A toy dog squeaks as it walks: a crank pushes one end of a rocking plate up and down, and the plate squeezes a bellows. Design the rod between crank and plate.

Positions are from the crankshaft's axis, x to the rear and z up:
- With the crank level, its 2.5 mm pin is at x 4, z 0, and the plate's 3 mm rivet is at x 0, z 14.5.
- Across the toy, the rivet's shoulder leaves 1.1 mm between the plate's cheek and the rivet's head, which is 5 mm across. The crank pin ends 2.3 mm beyond that cheek.
- Both joints turn freely at 120 rpm with a little grease.
- The bellows asks for about 1 N; if the plate jams, the stalled crank pushes with about 23 N.
- Yearly need: 60,000.

The two pins fix the length: √(4² + 14.5²) = 15.04 mm between centres.

A flat strip is enough, since both pins are parallel and the force lies in the strip's plane. It is blanked and pierced from 0.8 mm DC01 in one stroke, which also keeps the hole distance constant. At 0.8 mm it has 0.3 mm of side play under the rivet's head, and the crank pin still passes right through it.

The holes are 2.7 and 3.2 mm, each 0.2 mm over its pin. The strip is 6 mm wide with round ends, so 1.4 mm of steel stays beside the larger hole. A jam gives 23 / (2 x 1.4 x 0.8) = 10 MPa there. Both ends have the same outside radius, but the holes differ, so the rod goes on only one way up.

CAD program (build123d, mm):

```python
"""Bellows rod.

It is drawn flat: the origin is the middle of the crank pin's hole, X runs to the rivet's hole and Z through the sheet.
The pins' places below are measured in the toy, where the crankshaft's axis lies at x 42, z 38.
"""

import math
from collections import namedtuple
from build123d import *

def sin(angle):
    return math.sin(math.radians(angle))


def cos(angle):
    return math.cos(math.radians(angle))


def heading(x, y):
    return math.degrees(math.atan2(y, x))


def polar(length, angle):
    return Vector(length * cos(angle), length * sin(angle))


RUN = 0.1  # gap all round a pin in its hole: the hole is twice this wider
FRONT_X = 42
AXLE_Z = 22
CRANK_RISE, THROW = 16, 4
GEAR_Z = AXLE_Z + CRANK_RISE
CRANK_PIN_D = 2.5
LINK_T = 0.8
LINK_W = 6
RIVET_D = 3
ROD_PIN = (42, 52.5)
Flat = namedtuple("Flat", "sketch thick bends", defaults=((),))


def allowance(angle, radius, thick, kind="fold"):
    """The length of flat that a bend takes; a tab is turned over without being stretched."""
    return math.radians(abs(angle)) * (radius + thick * (0.5 if kind == "tab" or radius > 3 * thick else 0.43 if radius > thick else 0.38))


def bend_frame(bend):
    return Pos(*bend.at) * Rot(0, 0, bend.way)


def panels_of(flat, bends):
    """The flat panels between the bends, and each bent strip with the two panels that it joins."""
    lengths = [allowance(b.angle, b.radius, flat.thick, b.kind) for b in bends]
    zones = [bend_frame(b) * Pos(length / 2, 0) * Face.make_rect(length, b.width) for b, length in zip(bends, lengths)]
    panels = flat.sketch.cut(*zones).faces() if zones else flat.sketch.faces()
    strips = []
    for bend, zone, length in zip(bends, zones, lengths):
        step = polar(length / 2 + 0.02, bend.way)
        for strip in (flat.sketch & zone).faces():
            ends = [next((k for k, panel in enumerate(panels) if panel.is_inside(strip.center() + step * way)), None) for way in (-1, 1)]
            strips.append((bend, (bend_frame(bend).inverse() * strip).bounding_box(), *ends))
    return panels, strips


def bar(start, end, width):
    """A strip with round ends between two points."""
    start, end = Vector(start), Vector(end)
    with BuildSketch() as strip:
        with Locations((start + end) / 2):
            SlotCenterToCenter((end - start).length, width, rotation=heading((end - start).X, (end - start).Y))
    return strip.face()


def flat_link(length, bores):
    with BuildSketch() as flat:
        add(bar((0, 0), (length, 0), LINK_W))
        for x, d in zip((0, length), bores):
            with Locations((x, 0)):
                Circle(d / 2 + RUN, mode=Mode.SUBTRACT)
    return Flat(flat.sketch, LINK_T)


ROD = Vector(ROD_PIN) - Vector(FRONT_X + THROW, GEAR_Z)


def flat_bellows_rod():
    return flat_link(ROD.length, (CRANK_PIN_D, RIVET_D))


flat = flat_bellows_rod()
tabs_set = True

panels, strips = panels_of(flat, [b for b in flat.bends if tabs_set or b.kind != "tab"])
places = {k: Location() for k in range(len(panels)) if all(k != child for *_, child in strips)}
solids = []
for bend, box, parent, child in strips:
    centre = flat.thick + bend.radius if bend.angle > 0 else -bend.radius
    frame = places[parent] * bend_frame(bend)
    section = Face(Wire.make_polygon([(0, box.min.Y, 0), (0, box.max.Y, 0), (0, box.max.Y, flat.thick), (0, box.min.Y, flat.thick)]))
    solids.append(frame * Solid.revolve(section, abs(bend.angle), Axis((0, 0, centre), (0, -bend.angle, 0))))
    places[child] = frame * Pos(0, 0, centre) * Rot(0, -bend.angle, 0) * Pos(-box.size.X, 0, -centre) * bend_frame(bend).inverse()
solids += [places[k] * Solid.extrude(panel, (0, 0, flat.thick)) for k, panel in enumerate(panels)]
with BuildPart() as sheet:
    add(solids)

result = sheet.part
```
